- This part carries the two leading wheels of a delivery robot and the pivots of both drive-wheel arms.
- Datum: top of the floor plate at the robot's centre; x right, y forward, z up, mm.
- Floor plate: M6 threads at (±148, 114) and (±148, 140).
- Leading wheels: fork tops at z 57, centred at (±48, 178), each with four M5 threads, 24 apart in x and 28 in y. Together they push up with about 375 N when a guest leans over them.
- Arms: 34 wide over their bush flanges, centred at x ±148, pivot axis along x at y 130, z 32.5. Each turns on a 12 x 40 shoulder screw with M10 thread and nut, and pushes fore and aft with up to 180 N.
- A beam between the arms sweeps forward to y 101. Free height ends at z 140, but at z 63 within x ±46, y 142 to 202, where the lidar above is taken out downward.
- Indoor use, wet floors. 3,000 a year.

Both jobs meet over the same floor screws, so one bent strip does them. It is 5 mm S355, 46 mm wide, laser cut and bent to a hat, then zinc plated.

Each foot turns up again and forms a fork 34.5 mm wide round the arm, leaving 0.5 mm of side play. The pivot screw is therefore held on both sides. Its shoulder bears on the inner wall, which has a 10.1 mm hole; the outer wall has a 12 mm hole. These holes are drilled and reamed in line after bending, since six bends would not keep them aligned.

A tongue 160 mm wide reaches forward to y = 204 over the wheel forks. Countersunk M5 screws centre the forks and leave the top flat at z 62, 1 mm below the lidar's way out.

With 187 N at each fork, 80 mm from the hat's wall, the strip sees 15 N·m. Its section modulus is 46 × 5² / 6 = 192 mm³, so the bending stress is 78 MPa; twisting by the forks, 51 mm ahead, adds 27 MPa of shear. The strip starts at y = 104, 3 mm clear of the beam.

CAD program (CadQuery, mm):

```python
"""Rear bridge. It lies at the leading end, +y, which is called the rear here.

z = 0 is the ground, 43 below the top of the floor plate.
"""

import cadquery as cq

FLOOR_Z = 37
FLOOR_T = 6
FLOOR_TOP = FLOOR_Z + FLOOR_T
WHEEL_D = 165
AXLE_FLAT = 6
AXLE_Z = WHEEL_D / 2
CARRIER_X = 148
CARRIER_W = 30
CARRIER_H = 25
CARRIER_TOP = AXLE_Z + AXLE_FLAT - 0.5  # the carrier is the drive wheel's arm
CARRIER_Z = CARRIER_TOP - CARRIER_H
SWING_Y = 130
SWING_Z = CARRIER_Z + CARRIER_H / 2
SHOULDER_D = 12
SHOULDER_L = 40
SHOULDER_THREAD = 10
SLEEVE_FLANGE = (20, 2)
SIDE_PLAY = 0.5
OMNI_AT = (48, 178)
FORK_HOLES = (24, 28)
FORK_ROOM = 48
CASTER_H = 100
BRIDGE_T = 5
BRIDGE_BEND = 8
BRIDGE_W = 46
BRIDGE_PITCH = 26
REAR_BRIDGE_Y, CLEVIS_H = 127, 50  # its feet turn up again, and carry the pivots in double shear
CLEVIS_W = CARRIER_W + 2 * SLEEVE_FLANGE[1] + SIDE_PLAY
CLEAR = {3: 3.4, 4: 4.5, 5: 5.5, 6: 6.6}  # ISO 273 medium


def both(points):
    """The points and their mirror images across the middle plane."""
    return [(side * x, y) for x, y in points for side in (1, -1)]


def grid(at, dx, dy):
    """The corners of a rectangle; two points where a side is 0."""
    return sorted({(at[0] + i * dx / 2, at[1] + j * dy / 2) for i in (-1, 1) for j in (-1, 1)})


def level(z):
    return cq.Workplane("XY", origin=(0, 0, z))


OMNI_POINTS = both([OMNI_AT])
FORK_POINTS = [p for at in OMNI_POINTS for p in grid(at, *FORK_HOLES)]
BRIDGE_POINTS = grid((0, REAR_BRIDGE_Y), 2 * CARRIER_X, BRIDGE_PITCH)
SEAT_X = CARRIER_X - CLEVIS_W / 2  # where the shoulders bear
CLEVIS_X = SEAT_X + CLEVIS_W
TOP = CASTER_H + BRIDGE_T
FOOT_TOP = FLOOR_TOP + BRIDGE_T

# the bent strip, across the robot
half = [
    (SEAT_X, TOP),
    (SEAT_X, FOOT_TOP),
    (CLEVIS_X, FOOT_TOP),
    (CLEVIS_X, FLOOR_TOP + CLEVIS_H),
    (CLEVIS_X + BRIDGE_T, FLOOR_TOP + CLEVIS_H),
    (CLEVIS_X + BRIDGE_T, FLOOR_TOP),
    (SEAT_X - BRIDGE_T, FLOOR_TOP),
    (SEAT_X - BRIDGE_T, CASTER_H),
]
bridge = (
    cq.Workplane("XZ", origin=(0, REAR_BRIDGE_Y, 0))
    .polyline(half + [(-x, z) for x, z in half[::-1]])
    .close()
    .extrude(BRIDGE_W / 2, both=True)
)
# inside of the bends, then outside
bridge = (
    bridge.edges("|Y")
    .filter(lambda e: min(abs(e.Center().z - FOOT_TOP), abs(e.Center().z - CASTER_H)) < 0.01)
    .fillet(BRIDGE_BEND)
)
bridge = bridge.edges("|Y and (>Z or <Z)").fillet(BRIDGE_BEND + BRIDGE_T)

# the tongue on its top
x, y = OMNI_AT
tip = y + FORK_ROOM / 2 + 2
tongue = (
    level(CASTER_H)
    .center(0, (REAR_BRIDGE_Y + tip) / 2)
    .rect(2 * (x + 32), tip - REAR_BRIDGE_Y)
    .extrude(BRIDGE_T)
    .edges("|Z")
    .fillet(6)
)
bridge = bridge.union(tongue)

bridge = bridge.copyWorkplane(level(FOOT_TOP)).pushPoints(BRIDGE_POINTS).hole(CLEAR[6])

# ISO 10642 screws; their cones square the forks
bridge = bridge.copyWorkplane(level(TOP)).pushPoints(FORK_POINTS).cskHole(CLEAR[5], 2 * 1.12 * 5, 90)

# the pivots: threads in the inner legs, shoulders through the outer ones
threads = (
    cq.Workplane("YZ", origin=(0, SWING_Y, SWING_Z))
    .circle(SHOULDER_THREAD / 2 + 0.05)
    .extrude(SEAT_X + BRIDGE_T, both=True)
)
bridge = bridge.cut(threads)
for side in (1, -1):
    shoulder = (
        cq.Workplane("YZ", origin=(side * SEAT_X, SWING_Y, SWING_Z))
        .circle(SHOULDER_D / 2)
        .extrude(side * SHOULDER_L)
    )
    bridge = bridge.cut(shoulder)

result = bridge
```
